- Handle for lifting the lid off a heated oil tank, several times a shift, with gloved fingers.
- The lid weighs about 0.4 kg and reaches 80 °C.
- It has an M5 thread in its middle, right through, 7.5 mm long from the top face. Nothing may stick out below into the oil.
- The knob's underside bears on the lid's flat top, which must not be marked.
- Oil, alcohol and daily wiping; no pockets that hold residue.
- Quantity: 150 a year.

Two fingers must get under something, and heat should reach them slowly. A turned 316 knob does only the first. Stainless conducts far less than the aluminium commonly used for knobs, and it needs no coating that alcohol or oil could lift. But the knob stands on the hot lid all shift. In steel, its head, some 10 cm², loses about 0.5 W to the air (10 W/m²K, 50 K), and the waist, 10 mm long and 50 mm² in section, passes that with a drop of only 6 K. So a steel head settles near 74 °C: metal that hot burns bare skin within about a second, and a thin glove adds little time.

All above the stud is therefore PEEK, which oil and alcohol leave alone. The stud is a stainless grub screw, M5 x 12, screwed and bonded 5 mm deep into the foot. From its tip to the head there are 6.5 mm of PEEK (0.25 W/mK), which pass about 2 mW per kelvin through the waist, while the head sheds 10 mW per kelvin to the air. So of the 55 K between the lid and a room at 25 °C the head keeps about 9 K, and settles near 35 °C. A stud 10 mm deep would carry the lid's heat up through the waist, under a skin of only 1.5 mm. The PEEK waist is strong enough: a sideways knock of 100 N on the dome bends it at some 30 MPa, a third of what PEEK bears.

The head is 23 mm across and domed; the waist below it narrows to 8 mm. That gives 7.5 mm of overhang for the fingers, and the waist is also the narrowest path for heat. The knob stands 22 mm high. An open curve and a short cone join waist and foot, so a cloth reaches everything.

The foot spreads to 15 mm and bears flat on the lid. Below it the stud is 7 mm long, half a millimetre shorter than the lid's thread, so it ends inside. It is threaded from end to end, and its hole in the foot is countersunk, so that the foot pulls down fully. Its socket points up into the knob, where no oil can collect. Foot and waist are turned first, and the hole for the stud is drilled and tapped from below; an arbor that takes 7 mm of thread then holds the stud while the knob is screwed and bonded onto it, and carries both while the dome is turned.

The part in FreeCAD (millimetres):

```python
"""Lid knob of PEEK, without its stud: a stainless grub screw M5x12, bonded in 5 deep."""

import math

import FreeCAD as App
import Part
from FreeCAD import Vector

KNOB_D, KNOB_H, KNOB_NECK, KNOB_FOOT = 23, 22, 8, 15
STUD_D, STUD_CORE, LEAD_IN = 5, 4.2, 0.5
TAPPED, DRILLED, DRILL_TIP = 6.2, 7.5, 8.3  # the stud's hole, up from the foot
CROWN_R = 21

foot, neck, rim = KNOB_FOOT / 2, KNOB_NECK / 2, KNOB_D / 2
stud, core = STUD_D / 2, STUD_CORE / 2

lower = Part.makePolygon([
    Vector(neck + 1.5, 0, 4),
    Vector(foot, 0, 1.5),
    Vector(foot, 0, 0),
    Vector(stud + LEAD_IN, 0, 0),
    Vector(stud, 0, LEAD_IN),
    Vector(stud, 0, TAPPED),
    Vector(core, 0, TAPPED),
    Vector(core, 0, DRILLED),
    Vector(0, 0, DRILL_TIP),
    Vector(0, 0, KNOB_H),
])

# The crown bulges upwards from the chord between its top and the rim
top, edge = Vector(0, 0, KNOB_H), Vector(rim, 0, KNOB_H - 3.5)
chord = edge - top
sagitta = CROWN_R - math.sqrt(CROWN_R**2 - (chord.Length / 2) ** 2)
crown_mid = (top + edge) * 0.5 + Vector(-chord.z, 0, chord.x) * (sagitta / chord.Length)
crown = Part.Arc(top, crown_mid, edge).toShape()

side = Part.makePolygon([
    edge,
    Vector(rim, 0, KNOB_H - 5.5),
    Vector(neck + 2, 0, 11.5),
])
waist = Part.Arc(
    Vector(neck + 2, 0, 11.5), Vector(neck, 0, 8), Vector(neck + 1.5, 0, 4)
).toShape()

profile = Part.Face(Part.Wire(lower.Edges + [crown] + side.Edges + [waist]))
knob = profile.revolve(Vector(0, 0, 0), Vector(0, 0, 1), 360)

result = knob
Part.show(result)
```
